- Ends the home stroke of a hand-pushed carriage on a wafer transfer tool. 11.5 kg arrive at up to 250 mm/s.
- Datum: the bed's top, its middle line and the carriage's end face at home.
- Stands on an aluminium bed with two 8.4 mm T-grooves, 20 mm either side of the middle.
- Holds a rubber buffer, 10 mm across and 5 high with an M4 stud: on the middle, 17.5 up, touching the carriage at home.
- Holds an M10 x 1 shock absorber of 10 mm stroke, 34 aside and 13.5 up, on the operator's side: the left, looking from the block to the carriage.
- Holds a 10 x 5 mm disc magnet, 34 to the other side and 17.5 up. It stays 4 mm from its partner, which is flush in the carriage.
- Room: 22 mm behind the carriage (only the absorber's body may run on), 45 to either side. A yoke comes down to 26 mm above the bed.
- ISO class 5 clean room, wiped with isopropanol.
- 20 a year.

One block carries buffer, absorber and magnet, so their faces keep their distances to each other. It is milled from 6061 bar and anodised; 20 a year repay no tooling.

The absorber takes ½ x 11.5 x 0.25² = 0.36 J, about 38 N over 9.5 mm. That is little for a block 14 mm thick, whose whole thickness is thread for the M10 x 1 body and the M4 stud.

The magnet's pocket is 4 mm deep, so the 5 mm disc stands 1 mm proud. With the 5 mm buffer this leaves the 4 mm gap.

At 24 mm high, the block keeps 1.4 mm over the magnet's pocket and passes 2 mm under the yoke. At 84 mm wide, it has about 3 mm of wall outside magnet and absorber.

Two M6 screws go down into nuts in the bed's grooves, so the block can slide along until it is set. Their counterbores are 9 mm deep, which keeps the heads out of the yoke's way.

CAD program (OpenSCAD, mm):

```openscad
// Stop block. Its origin lies on the bed's top and middle line, halfway through the block's thickness:
// 12 mm behind the carriage's end face at home. x points to the carriage, y to the operator.

$fn = 96;
eps = 0.01;

NEAR = -1;  // only a sign here: this block's -y side faces away from the operator
FAR = 1;
SIDES = [NEAR, FAR];
CLEARANCE_DRILL = 6.6;  // M6
COUNTERBORE = 11;
CELL = 40;
HALF_CELL = CELL / 2;
FOOT_H = 5;
BASE_Z = FOOT_H;
FLOOR_Z = BASE_Z + CELL;
STOP_L = 14;
STOP_W = 84;
STOP_H = 24;
STOP_GRIP = 15;
BUFFER_H = 5;
BUFFER_THREAD = 4;
BUFFER_Z = 62.5;
ABSORBER_M = 10;
ABSORBER_Z = 58.5;
CATCH_H = 5;
CATCH_GAP = 4;
CATCH_ASIDE = 34;
CATCH_POCKET_D = 10.2;
CATCH_PROUD = BUFFER_H - CATCH_GAP;

// A place whose z points along x.
module facing_x(point) {
    translate(point) rotate([0, 90, 0]) children();
}

// A hole from start to end below the place.
module drill(d, start, end) {
    translate([0, 0, -end]) cylinder(d = d, h = end - start);
}

module clearance_holes() {
    for (side = SIDES)
        translate([0, side * HALF_CELL, STOP_GRIP]) {
            drill(CLEARANCE_DRILL, -eps, STOP_GRIP + eps);
            drill(COUNTERBORE, -(STOP_H - STOP_GRIP) - eps, 0);
        }
}

module tapped_holes() {
    facing_x([STOP_L / 2, 0, BUFFER_Z - FLOOR_Z])
        drill(BUFFER_THREAD, -eps, STOP_L + eps);
    facing_x([STOP_L / 2, CATCH_ASIDE, ABSORBER_Z - FLOOR_Z])
        drill(ABSORBER_M, -eps, STOP_L + eps);
}

// The magnet's face stands proud of the stop.
module magnet_pocket() {
    facing_x([STOP_L / 2 + CATCH_PROUD, -CATCH_ASIDE, BUFFER_Z - FLOOR_Z])
        drill(CATCH_POCKET_D, 0, CATCH_H);
}

module stop_head() {
    difference() {
        translate([-STOP_L / 2, -STOP_W / 2, 0]) cube([STOP_L, STOP_W, STOP_H]);
        tapped_holes();
        magnet_pocket();
    }
}

difference() {
    stop_head();
    clearance_holes();
}
```
